Four M8 socket screws hold the top section of a machine down, but their heads lie 450 mm below the roof's outer face, among cables and ducts. Design the guide that leads each screw and a long hexagon key from the roof to its seat. With the seat as datum, the guide stands on a 40 mm wide steel rail, passes a 20.5 mm hole through the upper frame rail and ends flush with the roof at 450 mm, in a 28 mm hole in a plastic sheet that shifts by up to 4 mm with temperature. The screw's head is 13 mm across. The guide carries no load; 120 are needed a year, for a cleanroom.

A dropped screw must not be able to leave its path, so the guide is one closed tube from seat to roof. Stock tube of 20 mm outside and 2 mm wall, in 304, is sawn to 450 mm. It can be welded to the steel rail at its foot.

The 16 mm bore lets the 13 mm head fall with 1.5 mm to spare all round, yet keeps screw and key nearly upright over the thread. Outside, the tube has 0.25 mm all round in the frame rail's hole, which steadies its upper end. In the 28 mm roof hole it has 4 mm all round, just what the plastic sheet's movement takes up.

Nothing else is needed: no flange, thread or cap.

The model, in build123d:

```python
"""Access tube."""

from functools import cache
from build123d import *

UP = (0, 0, 1)
RIGHT = (1, 0, 0)
CUT = Mode.SUBTRACT
ON_BASE = (Align.CENTER, Align.CENTER, Align.MIN)
HEIGHT = 2700
SPLIT_Z = 2210
LIGHT = (40, 40, 3)
HOOD_BAR = LIGHT[0]
KEY_TUBE_D = 20
KEY_TUBE_WALL = 2
AIR_Z = SPLIT_Z + HOOD_BAR


def facing(point, way=UP, x_dir=None):
    """A place whose z points along way; on an upright face its y points up."""
    level = Vector(UP).cross(Vector(way))
    return Location(Plane(origin=point, z_dir=way, x_dir=x_dir or (level if level.length > 0.01 else RIGHT)))


def boss(points, d, length, way=UP, mode=Mode.ADD):
    with Locations(*[facing(point, way) for point in points]):
        Cylinder(d / 2, length, align=ON_BASE, mode=mode)


def round_bar(d, zs, points=((0, 0),), mode=Mode.ADD):
    boss([(x, y, zs[0]) for x, y in points], d, zs[1] - zs[0], UP, mode)


def bore(d, zs, points=((0, 0),)):
    round_bar(d, zs, points, CUT)


def ring(outside, inside, zs):
    round_bar(outside, zs)
    bore(inside, zs)


@cache
def make_access_tube():
    # open at the roof, it leads a screw and its long key down to the seat, at z = 0
    with BuildPart() as p:
        ring(KEY_TUBE_D, KEY_TUBE_D - 2 * KEY_TUBE_WALL, (0, HEIGHT - AIR_Z))
    return p.part


result = make_access_tube()
```
